Your part is a small pinion that turns freely on a fixed 2.00 mm steel pin in a greased servo gearbox. Heights are from the deck the pin stands in.

A steel wheel of 30 HRC, 1.2 thick, must sit on it from 0.2 to 1.4 and drive it with 0.1 N m at stall. The pinion drives a wheel whose axis is 8.85 away: 46 teeth, module 0.3, 20 degrees, shift -0.7, thinned by 0.035, face from 1.75 to 2.95. Aim for 0.05 backlash. That tooth force reaches 46 N, in both directions, at up to 3,150 rpm.

The pinion rests on the deck, and another gear on the same pin rides on its top end, from 3.2 up. It can lift by 0.15. A large wheel, 17.4 across, turns on an axis 11 away, with its underside at 3.3. Make 20,000 a year.

59 teeth fit the centre distance, so the pinion has 13. Its shift of +0.7 answers the wheel's and thickens the roots: they are 3.57 across, which leaves a 0.77 rim round a 2.03 bore.

I turn, ream and hob it from 16MnCr5 and case-harden it to 60 HRC. Being harder than the wheel it carries, it can size that wheel's hole when the two are pressed together: the hole is broached to the pinion's teeth beforehand, 0.01 tight on every flank. For that the lower 1.2 of its teeth are turned down to 4.3, and the full teeth above form the shoulder.

A plain ring at the foot, 3.4 across and 0.2 high, runs on the deck. It is smaller than the roots, so the hob passes it.

The top end needs care. The 4.83 tips reach under the large wheel's rim, and the pinion could touch it when lifted. A 0.3 chamfer takes the corner away.

The model, in FreeCAD:

```python
"""Pinion 1. z = 0 is the underside of the wheel it carries, 0.2 above the deck, on which a plain ring at the foot runs. The chamfered end clears the large wheel, and carries the other gear on the pin."""

import math
import FreeCAD as App
import Part
from FreeCAD import Vector

LEAD_IN = 0.2
MODULE = 0.3
TEETH = 13
SHIFT = 0.7
ANGLE = 20
BACKLASH = 0.015
TOPPED = 0.15


def tip_d(topped):
    return MODULE * (TEETH + 2 + 2 * SHIFT - 2 * topped)


ROOT_D = MODULE * (TEETH - 2.5 + 2 * SHIFT)
FAST_BORE = 2.03  # 0.03 of play on the pin, which the servo's output doesn't feel
EDGE_BREAK = 0.1
WHEEL_1_W = 1.2
PINION_1_L = 3
PINION_1_CHAMFER = 0.3
THRUST_D = 3.4
THRUST_H = 0.2
STUB_1 = 4.3


def polar(radius, degrees, z):
    return Vector(radius * math.cos(math.radians(degrees)), radius * math.sin(math.radians(degrees)), z)


def turned(points):
    """Revolves a half section (radius, height) about z. It starts on -x, in a gap between teeth."""
    section = [Vector(-r, 0, z) for r, z in points]
    face = Part.Face(Part.makePolygon(section + section[:1]))
    return face.revolve(Vector(0, 0, 0), Vector(0, 0, 1), 360)


def half_tooth(radius):
    """Half the angle of an involute tooth at a radius, in degrees."""
    pressure = math.radians(ANGLE)
    pitch_r = MODULE * TEETH / 2
    thickness = MODULE * (math.pi / 2 + 2 * SHIFT * math.tan(pressure)) - BACKLASH
    roll = math.acos(min(1, pitch_r * math.cos(pressure) / radius))
    return math.degrees(thickness / (2 * pitch_r) + math.tan(pressure) - pressure - math.tan(roll) + roll)


def teeth(tip, z0, z1):
    """A spur gear between two heights, with one tooth on +x."""
    root = ROOT_D / 2
    start = max(root, MODULE * TEETH / 2 * math.cos(math.radians(ANGLE)))
    pitch = 360 / TEETH
    foot = half_tooth(root)
    radii = (start, (start + tip) / 2, tip)
    edges = []
    for at in (k * pitch for k in range(TEETH)):
        rising = [polar(r, at - half_tooth(r), z0) for r in radii]
        falling = [polar(r, at + half_tooth(r), z0) for r in reversed(radii)]
        if start > root:
            edges.append(Part.LineSegment(polar(root, at - foot, z0), rising[0]))
        edges.append(Part.Arc(*rising))
        edges.append(Part.Arc(rising[2], polar(tip, at, z0), falling[0]))
        edges.append(Part.Arc(*falling))
        if start > root:
            edges.append(Part.LineSegment(falling[2], polar(root, at + foot, z0)))
        edges.append(Part.Arc(polar(root, at + foot, z0), polar(root, at + pitch / 2, z0), polar(root, at + pitch - foot, z0)))
    outline = Part.Wire([e.toShape() for e in edges])
    return Part.Face(outline).extrude(Vector(0, 0, z1 - z0))


foot, top = -THRUST_H, PINION_1_L
stub, tip, bore = STUB_1 / 2, tip_d(TOPPED) / 2, FAST_BORE / 2

# The blank, from the foot up: the thrust ring, a stub with a lead-in, which keys into the wheel, and the working teeth
blank = turned([
    (bore + EDGE_BREAK, foot),
    (THRUST_D / 2, foot),
    (THRUST_D / 2, 0),
    (stub - LEAD_IN, 0),
    (stub, LEAD_IN),
    (stub, WHEEL_1_W),
    (tip, WHEEL_1_W),
    (tip, top - PINION_1_CHAMFER),
    (tip - PINION_1_CHAMFER, top),
    (bore + EDGE_BREAK, top),
    (bore, top - EDGE_BREAK),
    (bore, foot + EDGE_BREAK),
])

# The teeth reach past the blank, whose rim becomes their tips
result = blank.common(teeth(tip_d(TOPPED - 0.05) / 2, foot - 1, top + 1))
Part.show(result)
```
